Two plastic side plates, 15 thick, are the feet of an underwater vehicle. Design the rods that tie them together and hold their inner faces 126 apart. Each plate has a 9 mm hole for the rod. Outside it comes a washer 24 across and 2 thick, then an M8 lock nut 8.8 high. If the vehicle lands on one edge, a rod may see 440 N along its length, and the plastic should stay below 10 MPa. The vehicle must float, so every gram in water has to be answered by volume elsewhere. The rods sit in fresh or sea water and can be exchanged with two spanners. Two per vehicle, 120 a year.

Weight in water decides the material: aluminium 6061-T6 weighs about a quarter of what steel does there. The rod is turned from 14 mm bar, alike at both ends.

Shoulders 126 apart set the distance between the plates. Between the 9 mm hole and the chamfered edge each shoulder has 69 mm² to press on, so 440 N gives 6.4 MPa. The nuts must therefore be tightened gently, and lock nuts allow that.

Each end is 29 long: a plain length 7.9 across inside the plate, a relief, then M8 thread from 15 outward, where the plate ends. Plate, washer and nut take 25.8, so the nut is fully engaged. The 6.2 relief is the weakest section, and 440 N puts only 15 MPa on it.

The rod is bare, with stainless nuts against it, so in sea water it should be inspected for corrosion.

A rod that is round all along can't be exchanged with two spanners: once one nut is off, it turns with the other lock nut. So two flats are milled at mid-length, 12 across and 10 long, for the second spanner.

The model, in build123d:

```python
"""Rod."""

from functools import cache
from build123d import *

LEAD_IN = (0.7, 1.2)  # width and depth of the lead-in at a bore's mouth; this rod has no bores


def moved_along(points, z, way=1):
    return [(p[0], z + way * p[1], *p[2:]) for p in points]


SKID_Y = 63
SKID_T = 15
ROD_D = 14
ROD_STUD = 29
ROD_FLATS = (12, 10)  # across and long; at mid-length, for the second spanner


def chamfered(points):
    """Corners (r, z) or (r, z, chamfer) with the chamfers cut."""
    out = []
    for before, here, after in zip([points[-1], *points], points, [*points[1:], points[0]]):
        at = Vector(*here[:2])
        ways = [(Vector(*p[:2]) - at).normalized() * here[2] for p in (before, after)] if len(here) > 2 else [Vector()]
        out += [((at + way).X, (at + way).Y) for way in ways]
    return out


def section(points):
    """The half section of a turned piece."""
    return Face(Wire.make_polygon([(r, 0, z) for r, z in chamfered(points)]))


def cutters(holes):
    """The room that holes take; threads stand at their major diameter."""
    solids = []
    for h in holes:
        r, point = h.d / 2, 0 if h.kind == "flat" else 0.3 * h.d
        wide, deep = LEAD_IN if h.lead_in else [max(0, h.sink / 2 - r)] * 2
        mouth = [(h.tap / 2, 0), (h.tap / 2, h.thread), (r, h.thread)] if h.tap else [(r + wide, 0), (r, deep)]
        corners = list(dict.fromkeys([(0, 0), *mouth, (r, h.depth), (0, h.depth + point)]))
        solids.append(Solid.revolve(Plane(h.at, z_dir=h.along) * section(corners), 360, Axis(h.at, h.along)))
    return solids


def turned(points, holes=()):
    """A revolved piece with its holes."""
    with BuildPart() as part:
        revolve(section(points), Axis.Z)
        if holes:
            add(cutters(holes), mode=Mode.SUBTRACT)
    return part.part


ROD_END = [(3.95, 0), (3.95, SKID_T - 3), (3.1, SKID_T - 3), (3.1, SKID_T), (4, SKID_T), (4, ROD_STUD, 0.9), (0, ROD_STUD)]


def rod_section(shank):
    half = [*shank, *moved_along(ROD_END, SKID_Y)]
    return moved_along(half, 0, -1)[::-1] + half


ROD_SECTION = rod_section([(ROD_D / 2, SKID_Y, 0.5)])


@cache
def make_rod():
    flats, length = ROD_FLATS
    with BuildPart() as part:
        add(turned(ROD_SECTION))
        with Locations([Rot(0, 0, a) * Pos(flats / 2, 0, 0) for a in (0, 180)]):
            Box(ROD_D, 2 * ROD_D, length, align=(Align.MIN, Align.CENTER, Align.CENTER), mode=Mode.SUBTRACT)
    return part.part


result = make_rod()
```
